Inside a plasma torch, live metal runs down the middle of an earthed steel tube. Your part lines that tube and guides swirling air toward the arc. Voltage peaks at 10 kV, and the tube reaches an estimated 200 °C.

Distances run rearward from a seat inside the tube.

- Tube: bore 26 mm. At the seat it narrows to 20 mm, the mouth of a funnel that leads on to a 9 mm throat. Your part's air channel meets that mouth without a step.
- Live electrode holder: 12 mm across, from 7 to 21.5 mm.
- Ceramic swirl ring: its skirt is 25.8 mm outside and 23.2 mm inside, the bore left as fired. The skirt's end comes at 14 mm, its floor at 22 mm. The ring presses your part onto the seat with the force of an O-ring only.

Along the ring's surface, the path from holder to tube must be about 15 mm, so the joint with the ring may not be a plain butt. The part comes out by hand for cleaning. Quantity: 400 a year.

Alumina insulates at 200 °C and withstands the plasma, so the liner is pressed and fired from it. Grinding is the dear step. Only the faces that locate it are ground: outside, front end and shoulder.

The body is 25.8 mm across and 14 mm long, so it slides out of the 26 mm bore by hand. Its 20 mm bore meets the mouth of the tube's funnel and leaves a wall of 2.9 mm.

Behind the shoulder, a spigot 22.6 mm across enters the ring's skirt. A discharge along the ring to the tube must then go 5.6 mm outward on its floor, 8 mm along the skirt and 1.3 mm across its end, 14.9 mm in all. With a butt joint at the floor it would be about 7 mm.

The spigot has 0.4 mm of play at its end, so the shoulder alone takes the ring's pressure. To stay as fired, it needs more on diameter, and has 0.6 mm: firing commonly holds ±1 %, which is 0.23 mm each on spigot and skirt. With 0.4 mm the worst pair would overlap by 0.06 mm; with 0.6 mm it keeps 0.14 mm of play. Bevels of 0.3 mm protect the ground edges from chipping.

The part in FreeCAD (millimetres):

```python
"""Ceramic liner. z runs rearward from the torch's tip; the seat in the tube lies at z = 68."""

import FreeCAD as App
import Part
from FreeCAD import Vector

CHANNEL_D = 20
CERAMIC_D = 25.8
LINER_START = 68
SKIRT_START = 82
SWIRL_START = 90
CERAMIC_EDGE = 0.3
SKIRT_BORE, FIRED_PLAY, END_PLAY = 23.2, 0.6, 0.4  # on diameter and at the end, between faces that stay as fired


def ring(outside, bore, start, end):
    base = Vector(0, 0, start)
    body = Part.makeCylinder(outside / 2, end - start, base)
    return body.cut(Part.makeCylinder(bore / 2, end - start, base))


stock = 0

liner = ring(CERAMIC_D + 2 * stock, CHANNEL_D, LINER_START - stock, SKIRT_START + stock)

rims = [e for e in liner.Edges
        if isinstance(e.Curve, Part.Circle) and e.Curve.Radius > CERAMIC_D / 2 - 0.01]
liner = liner.makeChamfer(CERAMIC_EDGE + 2 * stock, rims)

mouth = [e for e in liner.Edges
         if isinstance(e.Curve, Part.Circle)
         and e.Curve.Radius < CHANNEL_D / 2 + 0.01
         and e.Curve.Center.z < LINER_START + 0.01]
liner = liner.makeChamfer(CERAMIC_EDGE + stock, mouth)

skirt = ring(SKIRT_BORE - FIRED_PLAY, CHANNEL_D, SKIRT_START, SWIRL_START - END_PLAY)
liner = liner.fuse(skirt).removeSplitter()

result = liner
Part.show(result)
```
